When a tap-off unit is unplugged, four openings in front of live bars must close by themselves. The unit's own earth pin has to open them, before its jaws arrive.

From the outlet's middle, seen from the front:
- Openings: 10 × 14 mm at ±13.5 and ±40.5 mm, 3 mm up. Overlap them by at least 1 mm at the sides when shut.
- Pin: 4 mm in diameter, at −27 mm, 9.5 mm down, moving straight in.
- Slideway: 2.4 mm thick and 24.2 mm high, in a tray 120 × 40.4 mm. Travel is to the right, 13 mm at most.
- Behind it, at the pin's height, a trough 5 mm high runs from −38.3 to −7.8 mm and is 12.8 mm deep from the slideway's back.
- Return spring: 4 mm outside, 3.2 mm inside, lying 17 mm down. Its fixed end sits in a fork with a 2.4 mm slot at +9 mm; it is 30 mm long when shut. It pushes left with 2 to 4.6 N.
- Cover's latches: two, at ±27 mm, 12 mm wide. With the cover shut they reach right through the slideway. They need the band from 5.7 to 9.5 mm up, which includes their spring as the cover opens.

The slide runs dry.

Sliding a plate sideways by less than half the pole pitch can clear all four openings at once. The plate is 94 × 23.8 mm and 2 mm thick, with three windows 14 mm wide between the poles. Shut, it overlaps each opening by 1.5 mm, and its two outer windows pass the cover's latches with 1 mm to spare on each side. After 12 mm of travel three openings lie in the windows and the fourth is clear of the plate's left end.

The pin does this on a ramp that hangs behind the plate: 12 mm sideways for 14 mm of depth, about 41° to the pin. Once the plate has moved, the pin runs on past the ramp's tip. A slot 16.6 mm long lets it through the plate throughout.

A heel at the lower left carries a 2 mm tang that lies inside the spring and passes through the fork, so the coil can't buckle or drop out.

PA6 slides dry on other plastics. It is injection-moulded, and a finger of the mould reaches through the slot to form the ramp's face.

The model, in CadQuery:

```python
"""Shutter."""

import cadquery as cq

POLES, POLE_PITCH = 4, 27
POLE_X = [(k - (POLES - 1) / 2) * POLE_PITCH for k in range(POLES)]
RIB_DRAFT = 0.6
PLAY = 0.2
SMALL_R = 1
WINDOW_H = 29
PE_X = -POLE_PITCH
WELL_H = WINDOW_H - 2 * PLAY
WELL_LEVEL = -5
PORT_W, PORT_H, PORT_Z, PORT_R = 10, 14, 3, 1  # for the tap-off's jaws
PIN_Z, PIN_HOLE = -9.5, 4.4  # for its earth pin
HOOK_T = 1.8
HOOK_Z = WELL_H / 2 - HOOK_T - PLAY
STROKE, SHUTTER_T, SHUTTER_LAP = 12, 2, 1.5
SHUTTER_X, SHUTTER_Z = POLE_X[-1] + PORT_W / 2 + SHUTTER_LAP, HOOK_Z - 2 * PLAY
SHUTTER_LEVEL = WELL_LEVEL - PLAY
RAMP_H, RAMP_ROOT, RAMP_LAND = 14, 3.5, 0.6
TANG_X, TANG_Z, TANG_L = -21, -17, 35
RAIL_L = 88
TRAY_H = 40.4  # inside


def front(level=0):
    """An upright plane, so far toward the front."""
    return cq.Workplane("XZ").workplane(offset=level)


# The tap-off's earth pin presses the ramp and slides it to the right
ramp_x, back = PE_X + PIN_HOLE / 2, SHUTTER_LEVEL - SHUTTER_T
ramp_end, ramp_level = ramp_x - STROKE - PLAY, SHUTTER_LEVEL - RAMP_H

plate = front(back).rect(2 * SHUTTER_X, 2 * SHUTTER_Z).extrude(SHUTTER_T).edges("|Y").fillet(SMALL_R)
foot_w = TANG_X + RAIL_L / 2
foot = (
    front(back)
    .center(TANG_X - foot_w / 2, PLAY - TRAY_H / 4)
    .rect(foot_w, TRAY_H / 2)
    .extrude(SHUTTER_T)
    .edges("|Y")
    .fillet(SMALL_R)
)
tang = (
    front(back)
    .center(TANG_X + (TANG_L - SHUTTER_T) / 2, TANG_Z)
    .slot2D(TANG_L + SHUTTER_T, SHUTTER_T)
    .extrude(SHUTTER_T)
)
ports = (
    front(back)
    .center(0, PORT_Z)
    .rarray(POLE_PITCH, 1, POLES - 1, 1)
    .rect(POLE_PITCH - PORT_W - 2 * SHUTTER_LAP, PORT_H + 2 * PLAY)
    .extrude(SHUTTER_T)
    .edges("|Y")
    .fillet(PORT_R)
)
pin_w = STROKE + PIN_HOLE + PLAY
pin_slot = (
    front(back)
    .center(ramp_x - pin_w / 2, PIN_Z)
    .rect(pin_w, PIN_HOLE + PLAY)
    .extrude(SHUTTER_T)
    .edges("|Y")
    .fillet(SMALL_R)
)
shutter = plate.union(foot).union(tang).cut(ports).cut(pin_slot)

fin_l = ramp_x + RAMP_ROOT - ramp_end
fin = (
    cq.Workplane("ZX", origin=(0, -SHUTTER_LEVEL, 0))
    .center(PIN_Z, ramp_end + fin_l / 2)
    .rect(SHUTTER_T + PLAY, fin_l)
    .extrude(RAMP_H + RAMP_LAND, taper=RIB_DRAFT)
)
# The ramp's slope, drawn on past both ends of the fin
run = ramp_x - ramp_end
ramp = (
    cq.Workplane("XY")
    .polyline(
        [
            (ramp_x + run, -SHUTTER_LEVEL - RAMP_H),
            (ramp_end - run, -ramp_level + RAMP_H),
            (ramp_end - run, -SHUTTER_LEVEL - RAMP_H),
        ]
    )
    .close()
    .extrude(TRAY_H, both=True)
)

result = shutter.union(fin.cut(ramp))
```
